- Job: carry two insulator posts, one above the other, on vertical steelwork outdoors.
- Datum: centre of the front face.
- Posts: 107 mm feet on the front face, 342.9 mm above and below the datum. Each has four M12 tapped holes on a 76.2 mm circle, two of them on the vertical centre line. Bolts come from behind; head and washer need 10 mm.
- Steelwork: four M16 bolts, 76.2 mm apart across and 838.2 mm apart in height.
- Nameplate at the datum: two 3 mm rivets, 83 mm apart across.
- Earth: one M12 bolt with a cable lug, reached from the side.
- Load: 400 N downwards, 461 mm out on the upper post. With the weights, about 230 N m at its foot.
- Width limit 175 mm. 500 a year.

The posts try to tip off the face, so the base must resist bending and still leave 10 mm behind it for bolt heads. A flat plate leaves no such room. A channel does both: a 127 mm web with 44.5 mm flanges has 39.5 mm free behind the web.

It is laser-cut from 5 mm mild steel S235 and braked, four tubes are welded in behind the web, and the whole is hot-dip galvanised. That suits 500 a year without a press tool. The inside bend radius is 5 mm, one thickness.

Post holes are 14 mm for M12, and their play lets the posts be set to their centres. The steelwork holes are 17.5 mm for M16. Holes close to the bends are drilled after bending, so that they stay round. The length of 914.4 mm leaves 38.1 mm beyond the steelwork bolts. The earth bolt goes through the left flange near the lower end, where a lug can be reached from the side.

The web round the upper post is the tight spot, at an estimated 131 MPa. It needs a load test.

The flanges stand on the steelwork, and the M16 bolts cross the 39.5 mm behind the web. The web alone can't take their pull. Each bolt is 20.4 mm from a flange, and a 76.2 mm length of web yields there at 76.2 × 5² / 6 × 235 / 20.4, about 3.7 kN; a tightened M16 pulls over 20 kN. So each of the four bolts runs through a tube of S235 between web and steelwork, 39.5 mm long, 27 mm outside and 18 mm in the bore. A tube yields at π / 4 × (27² − 18²) × 235, about 75 kN; an M16 tightened to 100 N m pulls about 31 kN. The tubes are welded to the web on the side away from the flange, since only 6.9 mm is left between tube and flange.

CAD program (build123d, mm):

```python
"""Base."""

from build123d import *

CLIP_CENTRES = 685.8
M6, M8, M12 = 6, 8, 12
CLEAR = {M6: 6.6, M8: 9, M12: 14}
BASE_L, BASE_W, BASE_H, BASE_T, BASE_R = 914.4, 127, 44.5, 5, 5
MOUNT_D, MOUNT_PITCH = 17.5, (76.2, 838.2)
STANDOFF_D, STANDOFF_BORE = 27, 18  # tubes welded behind the web, for the M16 bolts to clamp against
EARTH_Y, EARTH_Z = -380, -27  # M12 earth terminal to IEC 62271-1 in the left flange, with thread left for a lug
RIVET_HOLE = 3.2
RIVET_PITCH = 83
BOLT_CIRCLE = 76.2
EARTH = Pos(-BASE_W / 2, EARTH_Y, EARTH_Z) * Rot(Y=-90)
BELOW_EDGE = (Align.CENTER, Align.MAX)


def post_seats():
    with BuildSketch() as holes:
        with GridLocations(0, CLIP_CENTRES, 1, 2), PolarLocations(BOLT_CIRCLE / 2, 4):
            Circle(CLEAR[M12] / 2)  # their play sets the clip centres
    return holes.sketch


with BuildPart() as base:
    with BuildSketch(Plane.XZ) as section:
        Rectangle(BASE_W, BASE_H, align=BELOW_EDGE)
        fillet(section.vertices().group_by(Axis.Y)[-1], BASE_R + BASE_T)
        with Locations((0, -BASE_T)):
            RectangleRounded(BASE_W - 2 * BASE_T, 2 * BASE_H, BASE_R, align=BELOW_EDGE, mode=Mode.SUBTRACT)
    extrude(amount=BASE_L / 2, both=True)
    extrude(post_seats(), -BASE_T, mode=Mode.SUBTRACT)
    with GridLocations(*MOUNT_PITCH, 2, 2):
        Hole(MOUNT_D / 2)
    with BuildSketch(Plane.XY.offset(-BASE_T)):  # standoff tubes, level with the flanges
        with GridLocations(*MOUNT_PITCH, 2, 2):
            Circle(STANDOFF_D / 2)
            Circle(STANDOFF_BORE / 2, mode=Mode.SUBTRACT)
    extrude(amount=BASE_T - BASE_H)
    with GridLocations(RIVET_PITCH, 0, 2, 1):
        Hole(RIVET_HOLE / 2)
    with Locations(EARTH):
        Hole(CLEAR[M12] / 2, BASE_T)

result = base.part
```
